A camera watches the gripper of a small robot arm from above the wrist. It needs a bracket. x runs along the forearm from the elbow axis, and z is the height over the forearm's centre line.

1. Seat: a flat plate at z = 17.5, from x = 172 forward, with screw holes at x 175.5, y ±8 into the wrist below.
2. Camera: a 38 mm square board facing forward, its back at x = 171, its lens axis at z = 48. Holes on a 28 mm square.
3. Parts on the board's back stand out up to 2.5 mm. Its lead leaves rearward at z = 38.
4. The camera weighs 16 g. Someone may tug the lead with 10 N.
5. The arm lifts it, so every gram counts.
6. Four a year.

An L does it: a foot under the lens and an upright plate behind the board. The plate is 4 mm thick and as wide as the board, narrowing to 24 mm at the foot. Four 3 mm bosses keep the board's rear parts off it.

The lead passes through a 9 mm hole, so it can go straight back along the arm. Left loose there, it brings all 10 N of a tug on the camera's plug, which can pull it out or tear it off the board. So the plate has a fin on its back, just under the hole: 4 mm thick, 10 mm long, from z = 24 to 33, with a 4.5 mm eye at x = 158.5, z = 28.5. A 2.5 mm cable tie through the eye holds the lead down on the fin, with a little slack left toward the plug. The fin's rear corners are round, because the lead bends down there. A 10 N tug at the tie acts about 14 mm above the foot and gives under 3 MPa in the plate. The foot's rear 8 mm hang free behind the seat, so the tug tips it about x = 172, 3.5 mm behind the screws, and pulls each screw with about 24 N, or up to 35 N if it also pulls down, which they bear easily. A small rib between the two foot screws stiffens the corner, where the camera would otherwise shake.

The foot points forward, because that is where the wrist's holes are. The lens then stands over the screws, so the bracket is fixed first and the camera second.

All this is about 8.5 g of PA12, just over half the camera's own weight, printed from powder, with pilot holes for thread-forming screws.

The model, in build123d:

```python
"""Camera bracket."""

from build123d import *

THIN = 1.52
SMALL_PILOT = 1.7
CLEAR2 = 2.4
SERVO_FACE = 16
WRIST_TOP_SCREWS = [(175.5, -8), (175.5, 8)]
CAMERA_X, CAMERA_Z, CAMERA_HOLES = 171, 48, 28
CUT = Mode.SUBTRACT
BOTH = (-1, 1)
FROM_BASE = (Align.CENTER, Align.CENTER, Align.MIN)


def on(axis, u, v, w):
    return {"x": (w, u, v), "y": (u, w, v), "z": (u, v, w)}[axis]


def bosses(axis, d, spots, low, high, mode=Mode.ADD):
    """Cylinders along an axis; spots are in the two other coordinates."""
    with Locations(*(Plane(origin=on(axis, u, v, min(low, high)), z_dir=on(axis, 0, 0, 1)) for u, v in spots)):
        Cylinder(d / 2, abs(high - low), align=FROM_BASE, mode=mode)


def holes(axis, d, spots, low, high):
    bosses(axis, d, spots, low, high, CUT)


def slab(axis, face, low, high, mode=Mode.ADD):
    plane = {"x": Plane.YZ.offset(low), "y": Plane.XZ.offset(-low), "z": Plane.XY.offset(low)}[axis]
    extrude(plane * face, amount=abs(high - low), dir=on(axis, 0, 0, high - low), mode=mode)


def block(x, y, z, mode=Mode.ADD):
    with Locations((sum(x) / 2, sum(y) / 2, sum(z) / 2)):
        Box(abs(x[1] - x[0]), abs(y[1] - y[0]), abs(z[1] - z[0]), mode=mode)


def outline(corners, r=0):
    """A face through (u, v) corners, rounded by r or by a third number."""
    face = Face(Wire.make_polygon([c[:2] for c in corners]))
    for corner in corners:
        if radius := corner[2] if len(corner) > 2 else r:
            face = face.fillet_2d(radius, [face.vertices().sort_by_distance(corner[:2])[0]])
    return face


def upright(half):
    """Corners of an outline that is symmetric about u = 0."""
    return half + [(-u, v, *r) for u, v, *r in reversed(half) if u]


def span(half):
    return -half, half


def square(pitch, u=0, v=0):
    return [(u + a * pitch / 2, v + b * pitch / 2) for a in BOTH for b in BOTH]


CAMERA_FOOT = SERVO_FACE + THIN
CAMERA_SCREWS = square(CAMERA_HOLES, 0, CAMERA_Z)

with BuildPart() as bracket:
    slab("x", outline(upright([(12, CAMERA_FOOT), (19, CAMERA_Z - 19, 3), (19, CAMERA_Z + 20, 3)])), CAMERA_X - 7, CAMERA_X - 3)
    block((CAMERA_X - 7, CAMERA_X + 9), span(12), (CAMERA_FOOT, CAMERA_FOOT + 3))
    slab("y", outline([(CAMERA_X - 3, CAMERA_FOOT + 3), (CAMERA_X + 9, CAMERA_FOOT + 3), (CAMERA_X - 3, CAMERA_FOOT + 11)]), -2, 2)
    slab("y", outline([(CAMERA_X - 17, CAMERA_Z - 24, 2), (CAMERA_X - 7, CAMERA_Z - 24), (CAMERA_X - 7, CAMERA_Z - 15), (CAMERA_X - 17, CAMERA_Z - 15, 2)]), -2, 2)  # a fin under the lead
    bosses("x", 6, CAMERA_SCREWS, CAMERA_X - 3, CAMERA_X)
    holes("x", SMALL_PILOT, CAMERA_SCREWS, CAMERA_X - 7, CAMERA_X)
    holes("x", 9, [(0, CAMERA_Z - 10)], CAMERA_X - 7, CAMERA_X)
    holes("y", 4.5, [(CAMERA_X - 12.5, CAMERA_Z - 19.5)], -2, 2)  # for a tie, which takes the lead's pull off the plug
    holes("z", CLEAR2, WRIST_TOP_SCREWS, CAMERA_FOOT, CAMERA_FOOT + 3)

result = bracket.part
```
